- Job: cover the back of a robot hand's lower palm, and come off first whenever the electronics or drives are serviced.
- Positions are from the wrist axis (z, zero at the mounting face), with x to the thumb and y to the back.
- A bridge inside has flat flanks at x ±39 with M2 threads at y 6.5, z 117.5. Its span reaches back to y 19.7 above z 114.
- The wrist cuff, bore 64.1, covers everything up to z 60. Six M2 screws come through it at z 53: those at 30°, 90° and 150° enter this cover, the other three the front one. The cuff slides off toward the mounting face, past the hand's cable, which plugs in at the back at z 13.7.
- Other covers adjoin at y 1 (front) and z 122.5 (above).
- A bonded silicone insert, 60 wide, lies between z 80 and 104.
- Outer limits: 95 wide, y 36.
- Only handling loads. 400 a year.

Service decides the fastening: two countersunk M2 screws in the flanks at the top, and three of the cuff's six screws at the wrist. The cover's foot is at z 47, 13 mm under the cuff's rim, so the cable is unplugged, all six cuff screws come out and the cuff slides down by more than 13 mm before the cover lifts off. No screw is needed in the back face.

I mill the cover from 6061-T6, first outside and then inside. At this volume a die for one thin cover would cost more than the cutting time it saves.

The wall is 1.5 mm, and about 2.8 mm at the wrist, so that the cuff screws find several turns of thread. Near the top the back lies at y 25, which leaves almost 4 mm behind the bridge. Flat lands inside at x ±39 meet the bridge's flanks and set the cover's place sideways.

The insert's recess is 0.7 mm deep and 0.4 mm wider all round than the insert. The edges toward the neighbouring covers stop 0.1 mm short of each seam plane.

The part in CadQuery (millimetres):

```python
"""Back shell."""

import math
import cadquery as cq

CLEAR = {1.6: 1.7, 2: 2.2, 2.5: 2.7, 3: 3.4}
SINK_D = 4.6
WRIST_D = 64
CUFF_D = 69.5
CUFF_Z = (22, 60)
CUFF_SCREW_Z, CUFF_SCREW_ANGLES = 53, range(30, 360, 60)
PALM = [
    (30, -32, 32, -32, 32, 2, 2, 2),
    (62, -32, 32, -32, 32, 2, 2, 2),
    (68, -32.4, 33.6, -31, 31, 2.05, 2.3, 2.1),
    (74, -34, 38.6, -29.8, 29.6, 2.2, 3, 2.4),
    (82, -37.4, 42.3, -28.6, 28, 2.4, 4.5, 3),
    (94, -40.5, 43.2, -28, 26.5, 2.7, 5.5, 3.8),
    (106, -42, 43, -27.5, 25.5, 2.9, 5, 4.6),
    (116, -42.3, 42.4, -26, 25, 3.1, 4.4, 5.4),
    (126, -41.4, 41.6, -23, 25, 3.4, 4.4, 6),
    (136, -39.4, 40.6, -20.5, 25, 3.6, 5, 6),
    (146, -36.8, 39.4, -17.5, 23.5, 4, 5.5, 6),
    (156, -34, 37.5, -13, 21, 4, 5.5, 6),
]
WALL, WRIST_WALL, SHELL_FOOT = 1.5, 2.8, 47
SEAM_Y, SEAM_Z, SEAM_GAP = 1, 122.5, 0.2
SIDE_SCREW_Z = 117.5
BACK_SCREW_Y = 6.5
WRIST_SCREW_Z = CUFF_Z[1]  # half under the cuff's rim
BACK_INSERT = [(0, 104), (16, 102.5), (27, 98), (30, 89), (25, 80), (16, 80), (0, 82.5), (-16, 80), (-25, 80), (-30, 89), (-27, 98), (-16, 102.5)]
PAD_SUNK = 0.7
PAD_PLAY = 0.4  # room for the cutter's radius round a recess
FRAME_HALF = 39


def grown(points, play):
    """Points that run clockwise, each moved outward."""
    moved = []
    for a, p, b in zip(points[-1:] + points, points, points[1:] + points[:1]):
        du, dv = b[0] - a[0], b[1] - a[1]
        length = math.hypot(du, dv)
        moved.append((p[0] - play * dv / length, p[1] + play * du / length))
    return moved


def even_rows(rows, count):
    """Rows at even steps, on curves that pass through the given ones and never overshoot them."""
    steps = [math.hypot(b[0] - a[0], max(abs(v - u) for u, v in zip(a[1:5], b[1:5]))) for a, b in zip(rows, rows[1:])]
    rates = [[(v - u) / h for u, v in zip(a, b)] for a, b, h in zip(rows, rows[1:], steps)]
    slopes = [rates[0], *([2 * p * q / (p + q) if p * q > 0 else 0 for p, q in zip(a, b)] for a, b in zip(rates, rates[1:])), rates[-1]]
    for i in range(count):
        s, k = i * sum(steps) / (count - 1), 0
        while k < len(steps) - 1 and s > steps[k]:
            s, k = s - steps[k], k + 1
        t, h = s / steps[k], steps[k]
        weights = ((1 + 2 * t) * (1 - t) ** 2, t * t * (3 - 2 * t), t * (1 - t) ** 2 * h, t * t * (t - 1) * h)
        yield [sum(w * v for w, v in zip(weights, values)) for values in zip(rows[k], rows[k + 1], slopes[k], slopes[k + 1])]


def section(z, x0, x1, y0, y1, front_left, front_right, back):
    """An outline across z; a fullness of 2 is an ellipse and 6 nearly square."""
    points, count = [], 32
    for k in range(count):
        angle = math.radians(45 + 360 * k / count)
        u, v = -math.sin(angle), math.cos(angle)
        n = back if v > 0 else front_left if u < 0 else front_right
        r = (abs(u) ** n + abs(v) ** n) ** (-1 / n)
        points.append(cq.Vector((x0 + x1 + (x1 - x0) * r * u) / 2, (y0 + y1 + (y1 - y0) * r * v) / 2, z))
    return cq.Wire.assembleEdges([cq.Edge.makeSpline(points, periodic=True, parameters=list(range(count + 1)))])


def lofted(rows, insets, count):
    """A smooth solid through the rows, each drawn in by its inset."""
    drawn = []
    for k, (row, inset) in enumerate(zip(rows, insets)):
        a, b = rows[max(k - 1, 0)], rows[min(k + 1, len(rows) - 1)]
        lean = [0 if row[i] in (a[i], b[i]) else min(abs(b[i] - a[i]) / (b[0] - a[0]), 1) for i in range(1, 5)]
        drawn.append((row[0], *(v + way * inset * math.hypot(1, s) for v, s, way in zip(row[1:5], lean, (1, -1, 1, -1))), *row[5:]))
    return cq.Solid.makeLoft([section(*row) for row in even_rows(drawn, count)])


def palm_body(inset=0, wrist_inset=None):
    body = lofted(PALM, [wrist_inset if wrist_inset and k < 2 else inset for k in range(len(PALM))], 34)
    return cq.Workplane(obj=body)


def side_screws(y, z):
    """The two screws that hold a shell at that height, sunk to its flanks."""
    row = min(even_rows(PALM, 221), key=lambda r: abs(r[0] - z))
    return [((round(x - side * 0.2, 1), y, z), side) for x, side in ((row[1], -1), (row[2], 1))]


WRIST_LAND = WRIST_D / 2 - WRIST_WALL - 0.7

# Flat lands inside bear on the bridge
lands = [(WRIST_LAND, 40), (WRIST_LAND, WRIST_SCREW_Z + 2.5), (FRAME_HALF, 72), (46, 78), (46, 98), (FRAME_HALF, 113), (FRAME_HALF, 160)]
room = palm_body(WALL, WRIST_WALL).intersect(
    cq.Workplane("XZ").polyline(lands + [(-x, z) for x, z in reversed(lands)]).close().extrude(200, both=True),
    clean=False,
)

y, z = SEAM_Y + SEAM_GAP / 2, SEAM_Z - SEAM_GAP / 2
shell = (
    palm_body()
    .intersect(cq.Workplane(origin=(-50, y, SHELL_FOOT)).box(100, 50 - y, z - SHELL_FOOT, centered=False), clean=False)
    .cut(room, clean=False)
)

for (sx, sy, sz), side in side_screws(BACK_SCREW_Y, SIDE_SCREW_Z):
    plane = cq.Plane(origin=(sx + side, sy, sz), xDir=(0, 1, 0), normal=(side, 0, 0))
    shell = (
        shell.copyWorkplane(cq.Workplane(plane))
        .pushPoints([(0, 0)])
        .cskHole(CLEAR[2], SINK_D + 2, 90, depth=6, clean=False)
    )

pad = (
    cq.Workplane("XZ", origin=(0, 8, 0))
    .spline(grown(BACK_INSERT, PAD_PLAY), periodic=True, makeWire=True)
    .extrude(-32)
    .cut(palm_body(PAD_SUNK), clean=False)
)
shell = shell.cut(pad, clean=False)

for angle in CUFF_SCREW_ANGLES:
    if angle < 180:
        c, s = math.cos(math.radians(angle)), math.sin(math.radians(angle))
        plane = cq.Plane(origin=(CUFF_D / 2 * c, CUFF_D / 2 * s, CUFF_SCREW_Z), xDir=(0, 0, 1), normal=(c, s, 0))
        shell = shell.copyWorkplane(cq.Workplane(plane)).pushPoints([(0, 0)]).hole(2, 8, clean=False)

result = shell
```
